Job: the glowing eyeball of a toy dinosaur, lit from behind by a yellow 3 mm LED. It should look round and alive from the side as well as from the front, with no bright dot on a dark disc.

It sits in a round holder. From the holder's floor, the seat is 12.76 mm across for the first 0.6 mm, then flares to 15.1 mm at 2.5 mm height, where the holder ends. The LED comes up through a 3.1 mm hole in the middle of the floor, and its tip stands 0.8 mm above the floor. Nothing limits the eye outward.

Children from five will poke it and try to prise it out with their nails; a 70 N pull must find no hold. Indoors only. Two to a toy, 120,000 a year.

Light has to pass and spread, and fingers will poke, so the eye is moulded in a milky, light-diffusing grade of yellow polycarbonate, which is tough where polystyrene would crack.

It is a hollow dome. The outside is 12.6 mm across, 0.08 mm clear of the seat all round, and rises to 3.6 mm. So it stands 1.1 mm beyond the holder's rim and can be seen from the side. The first 0.5 mm is a plain cylinder that centres it in the seat.

The wall is 1.2 mm at the crown, which puts the inside at 2.4 mm, 1.6 mm above the LED's tip. That distance alone doesn't spread the light: a 60° beam from the 3 mm LED is only 3 + 2 × 1.6 × tan 30° = 4.8 mm wide at the crown, and a clear wall would show it as a dot. The milky wall scatters it outward and back into the hollow, so the flanks glow too. The crown stays the brightest, so the grade must be tried over a lit LED before it is ordered. A solid lens would leave no room for the LED and would sink as it cools.

A flat rim, 1.3 mm wide, rests on the floor and takes the glue. The edge lies deep in the flared holder and the surface is smooth, so nails find nothing to pull on.

The part in CadQuery (millimetres):

```python
"""Eye."""

import cadquery as cq

EYE_R = 6.3
EYE_H = 3.6

eye = (
    cq.Workplane("XZ")
    .moveTo(EYE_R, 0.5)
    .threePointArc((0.55 * EYE_R, 0.5 + 0.735 * (EYE_H - 0.5)), (0, EYE_H))
    .lineTo(0, EYE_H - 1.2)
    .threePointArc((0.45 * EYE_R, 0.735 * (EYE_H - 1.2)), (EYE_R - 1.3, 0))
    .lineTo(EYE_R, 0)
    .close()
    .revolve(360, (0, 0, 0), (0, 1, 0))
)

result = eye
```
